- In the bowl of a compressed air cyclone, this part separates the whirling air from the collected water. The vortex must end on it, and water running down the wall must get past it into the sump.
- It rests on the flat tops of four ribs, which stand crosswise in the bowl. Two ribs carry bosses with M4 threads, 17 mm either side of the axis.
- At that height the bowl is 72 mm across inside.
- 29 mm above the rib tops is the mouth of the outlet tube: 25 mm bore, with a skirt 48 mm across.
- The sump below is 24 mm deep and is emptied in pulses.
- Load: air of 9 kg/m³ at about 8 m/s; static pressure is the same on both sides.
- Always wet, up to 80 °C.
- 1200 pieces a year.

A flat disc does this job. It is laser cut from 5052 sheet, tumbled to take off the burrs, and anodised because it is always wet.

The diameter is a balance between two neighbours. At 62 mm the disc reaches 7 mm beyond the outlet tube's skirt all round, so the vortex ends on metal and not on the water. It also leaves a 5 mm ring to the bowl's wall, through which the water runs down.

The load is small: 0.5 × 9 × 8² = 290 Pa on 30 cm² is under 1 N. The 2 mm sheet lies on four ribs and needs no folds or beads.

Two 4.5 mm holes, 34 mm apart, take the M4 screws with 0.5 mm of play. The disc is the same from both sides, so it cannot be fitted upside down.

CAD program (FreeCAD, mm):

```python
"""Cyclone baffle. The vortex ends on it; water runs down the wall past its rim into a quiet sump, which holds more than gathers between two pulses of the drain."""

import FreeCAD as App
import Part
from FreeCAD import Vector

M4_HOLE = 4.5
BAFFLE_D = 62
BAFFLE_T = 2
BAFFLE_SCREW_R = 17
SIDES = (1, -1)

baffle = Part.makeCylinder(BAFFLE_D / 2, BAFFLE_T)
holes = [Part.makeCylinder(M4_HOLE / 2, BAFFLE_T, Vector(s * BAFFLE_SCREW_R, 0, 0)) for s in SIDES]

result = baffle.cut(holes)
Part.show(result)
```
